This level plate ties a serving robot's base together and carries its arch, deck and electronics inside a 494 mm square cover with 92 mm corners. From its centre, y forward, it meets M6 pillars at (±220,±108), (±88,±108), (±140,126); post feet with M8 threads at (±193,±32), (±231,±22) and 6 m6 dowels at (±208,±40); M14 dampers at (±140,-14), (±140,-186); M4 deck supports at (±120±9,±231), (±231,±136±9); an M4-threaded computer at (±37.5,120±37.5); M4 screws from units at (±71,-57±25), (182±25,-172±25), (±22.5,188), (±68,-234.7), (±68,-210.7), (134,-80), (134,20), (±88±16,148); M3 pillars at (0,-154±39), (±75,-154±39), (±40,29±25), (-66±14,29±25); and 30 mm lead bushings at (±102,0), (±102,-160), (-92,184). A fan of 57 mm bore at (182,-172) blows down, and a 110 mm wide light box passes the rear edge as far as y=-231. Each post foot brings 24 N m; 150 a year.

Nearly everything here is a hole, so I keep the plate flat and laser-cut it from S235. It is 4 mm thick, which gives an M4 thread more than five turns and an M3 eight. Units screw straight into it, without nuts below.

The outline is 490 mm square with 90 mm corners, 2 mm clear of the cover. The rear notch, 114 x 23 mm, passes the light box.

Screws that have their thread elsewhere get clearance holes: 9, 6.6 and 4.5 mm. The dampers' holes are 14.5. The post dowels' seats are reamed to 5.98 mm, so the 6 m6 dowels are pressed in and can't drop onto the wheels.

Under the fan I cut five slots, 7 mm wide at a pitch of 11, instead of one round hole. The bars between them are the finger guard. Two 56 mm holes let air back up.

The model, in build123d:

```python
"""Upper plate. Carries the arch, the deck and the electronics."""

import math
from build123d import *

HALF = 250  # half the base's length and width
BASE_R = 95
SKIRT_T = 3
INNER = HALF - SKIRT_T
CLEAR = {3: 3.4, 4: 4.5, 5: 5.5, 6: 6.6, 8: 9}
DOWEL_GRIP = 0.02  # an H7 hole this much under size is P7
PLATE_T = 4  # upper plate and deck supports
UPPER_HALF = 245
CASTOR_X = 140
SPACER_OUTER, SPACER_INNER = (220, 108), (88, 108)
SUPPORT_HOLE = 16
SUPPORT_PITCH = 18
SUPPORT_END_X, SUPPORT_SIDE_Y = 120, 136
PLATE_WAY = 30
MOTOR_WAY, REAR_WAY, SCANNER_WAY = (102, 0), (102, -160), (-92, 184)
ROCKER_Y = -100
ROD_Y = 126
DAMPER_HOLE = 14.5
DAMPER_LEVER = 86
COMPUTER_Y = 120
VESA = 75
DRIVER_Y = -57
DRIVER_HOLES = (142, 50)
FAN_AT, GUARD_SLOT, GUARD_PITCH = (182, -172), 7, 11
AIR_HOLE, AIR_HOLES = 56, [(-182, 86), (182, 86)]
POWER_Y = -154
POWER_HOLES = [(x, y) for x in (-75, 0, 75) for y in (-39, 39)]
CONTROL_Y = 29
CONTROL_HOLES = [(x, y) for x in (-40, 40) for y in (-25, 25)]
BRAKE_X = -66
BRAKE_HOLES = [(x, y) for x in (-14, 14) for y in (-25, 25)]
SCAN_BACK, SCAN_TAB, SCAN_TAB_X, SCAN_SCREW_PITCH = 164, (52, 24), 88, 32  # the tray that closes the scanner's slot from within
DEPTH_HOLES = 45
BRACKET_HOLE_Y = 188
POD_Y = -INNER + 0.3
POD_NOTCH = (114, 23)
POD_HOLES = [(x, y) for x in (-68, 68) for y in (12, 36)]
ARCH_X = 245  # outer face of a post
POST_T = 28
POST_X = ARCH_X - POST_T / 2
FOOT_BOLTS = [(-38, -32), (-38, 32), (0, -22), (0, 22)]
FOOT_DOWELS, FOOT_DOWEL = [(-23, -40), (-23, 40)], (6, 12)
UPPER_DOWEL_SEAT = FOOT_DOWEL[0] - DOWEL_GRIP  # 6 P7: the upper plate grips the ISO 2338 m6 dowels
CLIP_D = 4  # diameter that they hold
CLIP_HX = 8  # from the cable's side to the screw
CLIP_X, CLIP_Y = 124, (-80, 20)
FAN_P = 50  # pitch of the four screw holes
FAN_BORE = 57  # air duct's inner diameter


def four(x, y):
    return [(-x, -y), (x, -y), (-x, y), (x, y)]


SUPPORTS = [Pos(x, y) * Rot(0, 0, math.copysign(90, y)) for x, y in four(SUPPORT_END_X, INNER)] + [Pos(x, y) * Rot(0, 0, 180 * (x < 0)) for x, y in four(INNER, SUPPORT_SIDE_Y)]
LONG_SPACERS = four(*SPACER_OUTER) + four(*SPACER_INNER)
RODS = [(side * CASTOR_X, ROD_Y) for side in (-1, 1)]
DAMPERS = [(side * CASTOR_X, ROCKER_Y + end * DAMPER_LEVER) for end in (-1, 1) for side in (-1, 1)]
PLATE_WAYS = [(side * x, y) for x, y in (MOTOR_WAY, REAR_WAY) for side in (-1, 1)] + [SCANNER_WAY]
STANDOFFS = [(x, POWER_Y + y) for x, y in POWER_HOLES] + [(x, CONTROL_Y + y) for x, y in CONTROL_HOLES] + [(BRAKE_X + x, CONTROL_Y + y) for x, y in BRAKE_HOLES]
SUPPORT_SCREWS = [tuple((place * Pos(-SUPPORT_HOLE, y)).position)[:2] for place in SUPPORTS for y in (-SUPPORT_PITCH / 2, SUPPORT_PITCH / 2)]
FOOT_HOLES, UPPER_DOWELS = ([(side * (POST_X + x), y) for side in (-1, 1) for x, y in places] for places in (FOOT_BOLTS, FOOT_DOWELS))
COMPUTER_SCREWS = [(x, COMPUTER_Y + y) for x, y in four(VESA / 2, VESA / 2)]
DRIVER_SCREWS = [(x, DRIVER_Y + y) for x, y in four(DRIVER_HOLES[0] / 2, DRIVER_HOLES[1] / 2)]
FAN_SCREWS = [(FAN_AT[0] + x, FAN_AT[1] + y) for x, y in four(FAN_P / 2, FAN_P / 2)]
BRACKET_SCREWS = [(side * DEPTH_HOLES / 2, BRACKET_HOLE_Y) for side in (-1, 1)]
POD_SCREWS = [(x, POD_Y + y) for x, y in POD_HOLES]
CLIP_SCREWS = [(CLIP_X + CLIP_D / 2 + CLIP_HX, y) for y in CLIP_Y]
SCAN_SCREWS = [(side * SCAN_TAB_X + k * SCAN_SCREW_PITCH / 2, SCAN_BACK - SCAN_TAB[1] + 8) for side in (-1, 1) for k in (-1, 1)]
UPPER_TAPS = {3: STANDOFFS, 4: DRIVER_SCREWS + FAN_SCREWS + BRACKET_SCREWS + POD_SCREWS + CLIP_SCREWS + SCAN_SCREWS}

with BuildPart() as plate:
    with BuildSketch():
        RectangleRounded(2 * UPPER_HALF, 2 * UPPER_HALF, BASE_R - HALF + UPPER_HALF)
        with Locations((0, -UPPER_HALF)):
            RectangleRounded(POD_NOTCH[0], 2 * POD_NOTCH[1], 4, mode=Mode.SUBTRACT)
        with Locations(AIR_HOLES):
            Circle(AIR_HOLE / 2, mode=Mode.SUBTRACT)  # the fan's air comes in through these
        for x in (k * GUARD_PITCH for k in range(-2, 3)):  # the fan blows down through a finger guard
            with Locations((FAN_AT[0] + x, FAN_AT[1])):
                SlotOverall(2 * math.sqrt((FAN_BORE / 2) ** 2 - x ** 2), GUARD_SLOT, rotation=90, mode=Mode.SUBTRACT)
        for d, places in ((PLATE_WAY, PLATE_WAYS), (CLEAR[8], FOOT_HOLES), (UPPER_DOWEL_SEAT, UPPER_DOWELS), (CLEAR[6], LONG_SPACERS + RODS), (DAMPER_HOLE, DAMPERS),
                          (CLEAR[4], SUPPORT_SCREWS + COMPUTER_SCREWS), *UPPER_TAPS.items()):
            with Locations(places):
                Circle(d / 2, mode=Mode.SUBTRACT)
    extrude(amount=PLATE_T)

result = plate.part
```
